- Wet body of a small purge valve that lets rinse water or nitrogen down into an outlet block.
- Datum: centre of the underside, z up, millimetres.
- Below: the outlet block, 38 square, with a 9.65 bore on centre and its own 14 × 2 O-ring.
- Front: 1/2 in flared PFA tube, 3/4-20 UNEF nut, nose 14.5, bore 9.65, axis at z 12.5, tip 54 from centre.
- Above: an actuator, 38 square, lands at z 23.5. Its 32.8 spigot reaches 1 down and clamps a diaphragm rim, 32.8 across and 2 thick, on a 29 × 2 O-ring at z 20.5.
- The diaphragm's web is 25 across. Its poppet, 13.65 across with a 20° cone, closes at z 5.5 under a 170 N spring.
- Four M4 tie screws on a 28 square pass through, 210 N each.
- Deionised water, isopropanol, dilute HF; 4.1 bar, 5 to 90 °C. No metal contact, no particles.
- 400 a year, no moulds.

PTFE stands all the liquids and can be cut from slab, which suits 400 a year without a mould. The block is milled square, then the flare and the valve seat are turned. Behind the 35 mm flare the body is 38 × 38 × 23.5 mm.

- The chamber is 25 mm across, to match the diaphragm. Above it a 33 mm recess, 3 mm deep, takes the rim and the actuator's spigot. The actuator lands on the block's top face, so the tie screws cannot crush the rim.
- The seat is a ring with a 2 mm wall, standing 2 mm above the chamber floor, with a 1 mm land cut at 20°. With no liquid pressure the spring puts 170 / 33.5 = 5.1 MPa on the land, so its settling needs a test.
- The inlet bore ends at the valve axis, leaving the back wall whole. Its lower edge passes 2.2 mm above the seat.
- Tie holes are 4.5 mm and leave 1 mm of wall beside the rim recess, outside the O-ring.

The model, in OpenSCAD:

```openscad
// Seat block.

$fn = 96;
eps = 0.01;

// 1/2 in flare, 3/4-20 UNEF
SMALL_THREAD = 19.05;
SMALL_PITCH = 25.4 / 20;
SMALL_NOSE = 14.5;
SMALL_BORE = 9.65;

FLARE_L = 35;
NOSE_L = 15.5;
NOSE_CHAMFER = 1.8;
SCREW_HOLE = 4.5;
FACE_GROOVE_W = 2.7;
FACE_GROOVE_H = 1.5;
BLOCK = 38;
SEAT_BLOCK_H = 23.5;
INLET_Z = 12.5;
TIES = 28;

PURGE_RIM = 33;
PURGE_CHAMBER = 25;
PURGE_SEAT = SMALL_BORE;
PURGE_LAND = 1;
PURGE_SEAT_H = 2;
PURGE_REACH = 15;
PURGE_SINK = 3;
SEAT_ANGLE = 20;
SEAT_WALL = 2;

// A solid of revolution about z from [diameter, z] corners.
module turned(profile) {
    rotate_extrude()
        polygon([for (p = profile) [p[0] / 2, p[1]]]);
}

// A flare port from root to tip: the nut's thread, then the nose that enters the tube.
module flare(root, length = FLARE_L) {
    tip = root + length;
    lead = 0.7 * SMALL_PITCH;
    turned([
        [0, root - eps],
        [SMALL_THREAD, root - eps],
        [SMALL_THREAD, tip - NOSE_L - lead],
        [SMALL_THREAD - 2 * lead, tip - NOSE_L],
        [SMALL_NOSE, tip - NOSE_L],
        [SMALL_NOSE, tip - NOSE_CHAMFER],
        [SMALL_NOSE - 2 * NOSE_CHAMFER, tip],
        [0, tip]
    ]);
}

// Height of the sealing cone at diameter d.
function seat_cone(d) =
    -PURGE_REACH + (d / 2 - PURGE_SEAT / 2 - PURGE_LAND) * tan(SEAT_ANGLE);

// A wet chamber: rim seat with its O-ring groove, the raised valve seat, and the outlet below it.
module chamber() {
    lip = PURGE_RIM - 2 * FACE_GROOVE_W;
    ring = PURGE_SEAT + 2 * SEAT_WALL;
    floor_z = -PURGE_REACH - PURGE_SEAT_H;
    land = PURGE_SEAT + 2 * PURGE_LAND;
    turned([
        [0, PURGE_SINK + eps],
        [PURGE_RIM, PURGE_SINK + eps],
        [PURGE_RIM, -FACE_GROOVE_H],
        [lip, -FACE_GROOVE_H],
        [lip, 0],
        [PURGE_CHAMBER, 0],
        [PURGE_CHAMBER, floor_z],
        [ring, floor_z],
        [ring, -PURGE_REACH],
        [land, seat_cone(land)],
        [PURGE_SEAT, seat_cone(PURGE_SEAT)],
        [PURGE_SEAT, -SEAT_BLOCK_H],
        [0, -SEAT_BLOCK_H]
    ]);
}

difference() {
    union() {
        translate([-BLOCK / 2, -BLOCK / 2, 0])
            cube([BLOCK, BLOCK, SEAT_BLOCK_H]);
        translate([0, 0, INLET_Z])
            rotate([90, 0, 0])
                flare(BLOCK / 2);
    }

    translate([0, 0, INLET_Z])
        rotate([90, 0, 0])
            cylinder(d = SMALL_BORE, h = BLOCK + FLARE_L);

    translate([0, 0, SEAT_BLOCK_H - PURGE_SINK])
        chamber();

    for (x = [-TIES / 2, TIES / 2], y = [-TIES / 2, TIES / 2])
        translate([x, y, -eps])
            cylinder(d = SCREW_HOLE, h = SEAT_BLOCK_H + 2 * eps);
}
```
